When the switch is on, a sprung lever must hold the hinged cover shut. Please design the catch on the cover that the lever enters.

Take the cover's flat inner face as datum. The lever is 3 mm thick, with its faces 19.5 and 22.5 mm below the datum. It swings parallel to the cover. Engaged, its straight edge reaches 4 mm past the catch's front edge; released, it stands about 2 mm clear of it.

The cover's hinge is 340 mm away, so the catch comes down almost straight. If the lever is already out when the cover shuts, the catch must push it aside against its light spring and let it snap in.

A tug on the cover puts 168 N on the catch. Indoor use, 3,000 a year.

The catch is an angle of 2.5 mm steel, laser-cut, bent once and painted with the cover. An 18 x 18 mm foot lies against the cover for spot welding, and an 18 mm wide web hangs from it.

The notch in the web is 8 mm high for the 3 mm lever: 3 mm free above it and 2 mm below. The cover can therefore lift 2 mm before it is held. The notch is 5.5 mm deep, which leaves 1.5 mm beyond the lever's 4 mm bite.

Below the tooth the edge slopes back 7.5 mm over 12 mm. The lever's edge lands on this ramp 3.5 mm from its tip and is wedged aside as the cover comes down.

Beside the notch 12.5 mm of web remains. With 168 N acting about 10 mm off its middle, it bends to 168 x 10 / 65 mm³ = 26 MPa. The foot works harder: from a weld at its middle to the web is 12 mm, and 168 x 12 / 19 mm³ = 106 MPa. Plain steel stands both.

The model, in build123d:

```python
"""Cover hook. The interlock lever swings into its notch; the ramp lets the cover shut over the lever.
z = 0 is the foot's lower face, so the cover's inner face lies at z = 2.5; the web hangs down from there."""

from build123d import *

DEPTH = 135
SHEET, STRAP, PLATE = 1.5, 2.5, 3  # enclosure; brackets; handle and mechanism
BACK = 39.5  # height of the box's back in the whole switch
TOP = BACK + DEPTH
DECK_Z, CHAMBER = BACK + 52, 24
ROTOR = Vector(0, 60.5, DECK_Z + CHAMBER)
ROOF = 4
FRAME_Z = ROTOR.Z + CHAMBER + ROOF
BUSH_FLANGE = (16, 4)
LEVER_Z = FRAME_Z + PLATE + BUSH_FLANGE[1]
HOOK_BITE = 4
HOOK_GAP = 2
OUT = (Align.CENTER, Align.MIN)


def rim(x, y, angle):
    return Plane(Location((x, y, 0), angle - 90))


def bend(plane, width, t, angle, r):
    """Adds a bend at an edge, upward if the angle is positive, and gives the plane of the flange behind it."""
    centre = Pos(0, 0, t + r if angle > 0 else -r)
    section = Face.make_rect(width, t, Plane(plane.location * Pos(0, 0, t / 2) * Rot(90, 0, 0)))
    revolve(section, Axis((plane.location * centre).position, plane.x_dir * (1 if angle > 0 else -1)), abs(angle))
    return Plane(plane.location * centre * Rot(angle, 0, 0) * centre.inverse())


def tongue(width, length, r):
    """A flange with round outer corners."""
    with BuildSketch() as s:
        Rectangle(width, length, align=OUT)
        fillet(s.vertices().group_by(Axis.Y)[-1], r)
    return s.sketch


width, r = 18, 2
notch = TOP - SHEET - STRAP - r - LEVER_Z
with BuildPart() as p:
    with BuildSketch():
        add(tongue(width, 18, 2), rotation=180)
    extrude(amount=STRAP)
    with BuildSketch(bend(rim(0, 0, 90), width, STRAP, -90, r)):
        x, back, above, tooth = width / 2, width / 2 - HOOK_BITE - 1.5, notch - PLATE - 3, notch + HOOK_GAP
        Polygon((-x, 0), (x, 0), (x, above), (back, above), (back, tooth), (x, tooth),
                (x, tooth + 2), (back - 2, tooth + 14), (-x, tooth + 14), align=None)
    extrude(amount=STRAP)

result = p.part
```
